Cables run through the middle of a robot joint, inside a motor shaft that spins at up to 3,000 rpm. Something has to keep them apart and turn slowly with the joint's output. Depths run from the output's face, in mm.
- It is fixed in the output's bore: 12 across, down to 10 deep. At the mouth there is a recess 14.2 across whose floor stands 1 above the face. Nothing may rise more than 2 above it.
- From 10.5 to 56 it passes the motor shaft, bore 13. A lip seal for 12 sits at the front of that shaft, and a plain bush of 12 bore at 52 to 56.
- At 56.2 to 57.4 it carries a magnetic encoder ring, bore 11.4, bonded on.
- A fixed bushing begins at 58.2.
- A 4 mm cable bundle and a 1.4 mm coax pass inside and twist. In the waist, which takes one tube in fifteen, five 3 mm leads pass instead, together 8.2 across. Make 900 a year.

Inside the 12 mm bores, a wall of 1 mm leaves a 10 mm passage, enough for the bundle and the coax with room to twist. The waist's five leads fill 8.2 mm of it, which leaves 1.8 mm.

The tube is held at its front only. There it measures 12.03 mm and is pressed into the output until its 14 mm collar, 1 mm thick, meets the recess. Behind that it is 11.94 mm, so it runs freely in the bush and keeps half a millimetre to the spinning shaft.

At the rear it steps down to 11.4 mm. The shoulder sets the encoder ring's place, and 0.7 mm of wall remains. On its way in, the shoulder must pass the seal, whose free lip is only 11.75 mm across and could be cut by a sharp edge at 11.94 mm. That edge therefore has a chamfer of 0.15 mm: it starts at 11.64 mm, and 0.12 mm of the step is left for the ring. The tube ends at 57.7 mm, half a millimetre before the fixed bushing.

It carries little more than its own weight and the cables' drag, so 6061 is strong enough. But the lip seal and the bush rub on it at up to 1.9 m/s, which would wear bare aluminium. It is turned from drawn tube, which saves drilling a long bore. Both mouths are chamfered, and the piece is tumbled afterwards, because a burr here would cut a lead. Last, it is hard-anodised 0.03 mm thick, and polished where seal and bush run. The coat adds 0.03 mm to each outer diameter, so these are turned that much smaller.

The model, in OpenSCAD:

```openscad
/*
Arm wire tube. Keeps the harness off the fast shaft, and carries the output's encoder ring.
It is pressed into the output up to its collar, and its far end runs in a bush.
*/

$fn = 96;

// Depths run from the output face to the rear.
tube = 12;
tube_wall = 1;
cavity = 10;  // depth of the room for the wave generator
board = 58.9;

PILOT_H = 2;
RING_STEP = 0.6;

bore_d = tube - 2 * tube_wall;
seat = tube - RING_STEP;
shoulder = -board + 2.7;
end = -board + 1.2;
journal = tube - 0.06;

wire_tube_profile = [
    [bore_d, PILOT_H, 0.5],
    [tube + 2, PILOT_H, 0.2],
    [tube + 2, PILOT_H - 1],
    [tube + 0.03, PILOT_H - 1],
    [tube + 0.03, -cavity],
    [journal, -cavity - 0.5],
    [journal, shoulder, 0.15],  // the shoulder's chamfer spares the seal's lip
    [seat, shoulder],
    [seat, end, 0.2],
    [bore_d, end, 0.3]
];

// Corners [diameter, z] or [diameter, z, chamfer] of a turned piece, as plain [radius, z] points.
function chamfered(profile) =
    let (n = len(profile), corners = [for (p = profile) [p[0] / 2, p[1]]])
    [for (k = [0 : n - 1])
        let (p = profile[k], here = corners[k], beside = [corners[(k + n - 1) % n], corners[(k + 1) % n]])
        each (len(p) > 2
            ? [for (other = beside) here + (other - here) / norm(other - here) * p[2]]
            : [here])];

// A solid of revolution about Z.
module turned(profile) {
    rotate_extrude()
        polygon(chamfered(profile));
}

turned(wire_tube_profile);
```
